A dealer turns this screw to set the idle speed of a brush cutter's carburettor. It passes through an aluminium arm 4.7 mm thick, tapped M4 × 0.7, and a spring 7.7 mm across outside, 5.7 mm inside and 6.4 mm long as fitted stands on the arm's outer face. From that face, the edge of the throttle lever lies 11.4 mm inward and 0.55 mm beside the screw's axis at the normal setting; screwing in must push it sideways, by less than half a millimetre a turn. The lever rests on it with about 3 N. The range is one turn either way, with a size 2 cross driver. Fuel, weather and vibration reach it; 200,000 a year.

Turning has to become a small sideways push, so the screw ends in a cone. It is 4.1 mm long with a half angle of 20°, and a turn of 0.7 mm moves its flank 0.26 mm against the lever.

The screw is 18.8 mm long under the head. With 6.4 mm of spring, its tip stands 12.4 mm inside the arm's face, and the lever touches the cone about 1 mm from the tip. That leaves room for a turn in and for a turn out, which draws the tip back 0.7 mm and leaves the lever about 0.3 mm of cone. A half angle of 30° with the same tip, 0.4 mm across, would be too blunt: the lever would touch the cone only 0.6 mm from the tip, and a turn out would take it 0.1 mm past the cone's end, onto the edge of the tip.

At this volume the screw is cold headed from C10C steel and its thread rolled; only the cone is turned. Zinc plating protects it.

The head is 7.8 mm across, enough to cover the 7.7 mm spring, and 3 mm high with a cross recess 1.9 mm deep. The spring pushes on it, which loads the thread against vibration.

The model, in FreeCAD:

```python
"""Idle screw. M4, with a cone on which the throttle lever rests.

z = 0 is the underside of the head, 6.4 mm outside the arm's face; the tip points to -z.
"""

import math

import FreeCAD as App
import Part
from FreeCAD import Vector

IDLE_LENGTH = 18.8
IDLE_HEAD = (7.8, 3)
IDLE_CONE = 4.1  # slim, so that the lever stays on it when the screw is a turn out


def outline(corners):
    """A face from (x, z) corners, of which those with a third number are rounded by it."""
    points = [Vector(c[0], 0, c[1]) for c in corners]
    edges = []
    start = points[0]
    for i in range(1, len(corners)):
        point = points[i]
        if len(corners[i]) == 3:
            r = corners[i][2]
            back = (points[i - 1] - point).normalize()
            ahead = (points[(i + 1) % len(points)] - point).normalize()
            half = back.getAngle(ahead) / 2
            first = point + back * (r / math.tan(half))
            middle = point + (back + ahead).normalize() * (r / math.sin(half) - r)
            last = point + ahead * (r / math.tan(half))
            edges.append(Part.LineSegment(start, first).toShape())
            edges.append(Part.Arc(first, middle, last).toShape())
            start = last
        else:
            edges.append(Part.LineSegment(start, point).toShape())
            start = point
    edges.append(Part.LineSegment(start, points[0]).toShape())
    return Part.Face(Part.Wire(edges))


def turned(profile):
    """A solid of revolution about z from (radius, z) corners."""
    return outline(profile).revolve(Vector(0, 0, 0), Vector(0, 0, 1), 360)


def cross_recess():
    """The corners of a cross recess for a size 2 driver, with straight walls"""
    return [
        (x * c - y * s, x * s + y * c)
        for c, s in ((1, 0), (0, 1), (-1, 0), (0, -1))
        for x, y in ((2.3, -0.5), (2.3, 0.5), (0.9, 0.5), (0.5, 0.9))
    ]


IDLE_HEAD_PROFILE = [(IDLE_HEAD[0] / 2, 0, 0.3), (IDLE_HEAD[0] / 2, 1.9, 1.4), (2.4, IDLE_HEAD[1], 1), (0, IDLE_HEAD[1])]
RECESS_DEPTH = 1.9

screw = turned([
    (0, -IDLE_LENGTH),
    (0.2, -IDLE_LENGTH),
    (1.7, IDLE_CONE - IDLE_LENGTH),
    (2, IDLE_CONE + 0.5 - IDLE_LENGTH),
    (2, 0),
    *IDLE_HEAD_PROFILE,
])
recess_points = [Vector(x, y, IDLE_HEAD[1]) for x, y in cross_recess()]
recess = Part.Face(Part.makePolygon([*recess_points, recess_points[0]])).extrude(Vector(0, 0, -RECESS_DEPTH))

result = screw.cut(recess)
Part.show(result)
```
